In a robot gripper a lead screw's nut drives two pinions at once, one on each side. We need the toothed piece between them, 400 a year.

The origin is on the screw's axis, level with the pinions' centres. They are 20 mm to either side, with 21 teeth of module 1, 20° pressure angle, 8 mm wide. The piece's middle travels from 3.4 mm in front of them (fingers open) to 4.5 mm behind (shut).

The nut has a 13.03 mm seat, 13 mm long, between a 15 mm flange and a snap ring; it must be held firmly. The screw pushes or pulls with 1.34 kN and tries to turn the piece with up to 1 N m. A window 17 mm high in an aluminium frame surrounds it above and below. Crank hubs beside the pinions come within 11.5 mm of the axis. Everything is greased but open to dust, and cycles all day.

Each side passes on half the thrust, 670 N, through teeth of module 1. On 8 mm of engaged width that is 670 / (8 × 1 × 0.48) = 175 MPa at the root, with high pressure on the flanks and dust in the grease. So it is 16MnCr5, milled, toothed on both sides, case-hardened, and its bore ground afterwards to true up the nut's seat.

The pitch lines are 19 mm apart, which puts them on the pinions' 10.5 mm pitch radii. Over the teeth it is 21 mm wide and passes the crank hubs by 1 mm.

The 13 mm length fills the nut's seat, and it also covers the 7.9 mm of travel: when shut, the tighter end, the meshing point is still about 1 mm inside the outermost tooth flank.

The nut is pressed into a 13 mm bore, leaving 1.75 mm of steel below the teeth. The block is 16.8 mm high, so the 17 mm window guides it and stops it turning with the screw.

The part in FreeCAD (millimetres):

```python
"""Rack. Toothed on both sides, for the two pinions. The origin is the block's own middle, which travels with it;
x runs across to the pinions, y is the height in the window, and z points forward along the screw"""

import math
import FreeCAD as App
import Part
from FreeCAD import Vector

MODULE = 1
PRESSURE_ANGLE = 20
RACK_W, RACK_L, RACK_T, RACK_TEETH = 19, 13, 16.8, 4  # across its two pitch lines
NUT_D = 13


def rack_blank():
    width = RACK_W + 2 * MODULE
    return Part.makeBox(width, RACK_T, RACK_L, Vector(-width / 2, -RACK_T / 2, -RACK_L / 2))


blank, pitch, lean, deep = rack_blank(), math.pi * MODULE, math.tan(math.radians(PRESSURE_ANGLE)), 1.25 * MODULE
gap = [(RACK_W / 2 + h, side * (pitch / 4 + h * lean)) for h, side in ((-deep, -1), (deep, -1), (deep, 1), (-deep, 1))]

rack = blank.cut(Part.makeCylinder(NUT_D / 2, 2 * RACK_L, Vector(0, 0, -RACK_L)))

gaps = []
for i in range(RACK_TEETH + 1):
    middle = (i - RACK_TEETH / 2) * pitch
    for side in (-1, 1):
        points = [Vector(side * x, -RACK_T, middle + z) for x, z in gap]
        profile = Part.Face(Part.makePolygon(points + points[:1]))
        gaps.append(profile.extrude(Vector(0, 2 * RACK_T, 0)))
rack = rack.cut(gaps)

result = rack
Part.show(result)
```
